A quadcopter's battery slides in from the tail and must not slide back out. It lies flat on the frame, weighs 88 g and is 30 mm wide and 16 mm high, with its lower edges rounded at 2 mm and its corners at 5 mm. Its tail ends 42.6 mm aft of the aircraft's centre. Two M2.5 frame bolts are available at 50 mm aft and 23 mm to either side. A roof leaves the battery 4 mm of lift as it goes in; a hook-and-loop strap round battery and frame plate then holds it down. In a hard landing it pushes with about 3 N. Make 200 a year.

Height is the main choice. The battery's lower edge is rounded at 2 mm, so a 3 mm stop meets 1 mm of upright face, where 2.5 mm would meet only half that. At 4 mm the battery could no longer be lifted over. The stop holds only with the strap drawn tight: a loose battery can rise 4 mm and ride over it. So the stop is 3 mm acetal sheet, laser-cut and bolted flat to the frame.

It is a shallow U. The crossbar is 55 mm wide and about 11 mm deep and takes both bolts, and two horns reach 9 mm forward along the flanks. The pocket leaves 0.75 mm all round, with 5 mm inner corners to match the battery, so packs that vary a little still drop in. The outer corners are rounded. The 3 N push is small for a bar of this section.

CAD program (build123d, mm):

```python
"""Battery stop."""

import math
from build123d import *

GEAR_SHEET = 3
SIDES = (1, -1)  # left, right
M25_HOLE = 2.7
SPACER_D = 4.5
TAIL_POSTS = [(23, 50)]  # their screws also hold the battery stop
ROOF_POSTS = [(13, -55), (18, 29)]
BATTERY = (30, 96, 16)
BATTERY_CORNER = 5
BATTERY_FRONT = ROOF_POSTS[0][1] - BATTERY_CORNER + math.sqrt((BATTERY_CORNER + SPACER_D / 2) ** 2 - (ROOF_POSTS[0][0] - BATTERY[0] / 2 + BATTERY_CORNER) ** 2)
BATTERY_REAR = BATTERY_FRONT + BATTERY[1]  # the nose lies against the front posts, the flanks between the rear ones, the tail in the stop
BATTERY_PLAY = 0.75
STOP_X, STOP_Y = BATTERY[0] / 2 + BATTERY_PLAY, BATTERY_REAR + BATTERY_PLAY
STOP_CORNERS = [(STOP_X, STOP_Y, BATTERY_CORNER), (STOP_X, 34, 1.5), (20, 34, 1.5), (27.5, 48, 6), (27.5, 54.5, 4)]  # the pack is lifted over it


def both(points):
    """Each point and, off the centre line, its twin on the right."""
    return [(s * x, *rest) for x, *rest in points for s in (SIDES if x else (1,))]


def whole(half):
    return half + [(-x, y, r) for x, y, r in reversed(half)]


def outline(corners):
    with BuildSketch(mode=Mode.PRIVATE) as shape:
        turning = sum(a[0] * b[1] - a[1] * b[0] for a, b in zip(corners, corners[1:] + corners[:1]))
        Polygon(*[c[:2] for c in (corners if turning > 0 else corners[::-1])], align=None)
        for x, y, radius in corners:
            fillet(shape.vertices().sort_by_distance((x, y, 0))[0], radius)
    return shape.sketch


def discs(holes, d=None):
    with BuildSketch(mode=Mode.PRIVATE) as shape:
        for hole in holes:
            with Locations(hole[:2]):
                Circle((d or hole[2]) / 2)
    return shape.sketch


with BuildPart() as stop:
    with BuildSketch():
        add(outline(whole(STOP_CORNERS)))
        add(discs(both(TAIL_POSTS), M25_HOLE), mode=Mode.SUBTRACT)
    extrude(amount=GEAR_SHEET)

result = stop.part
```
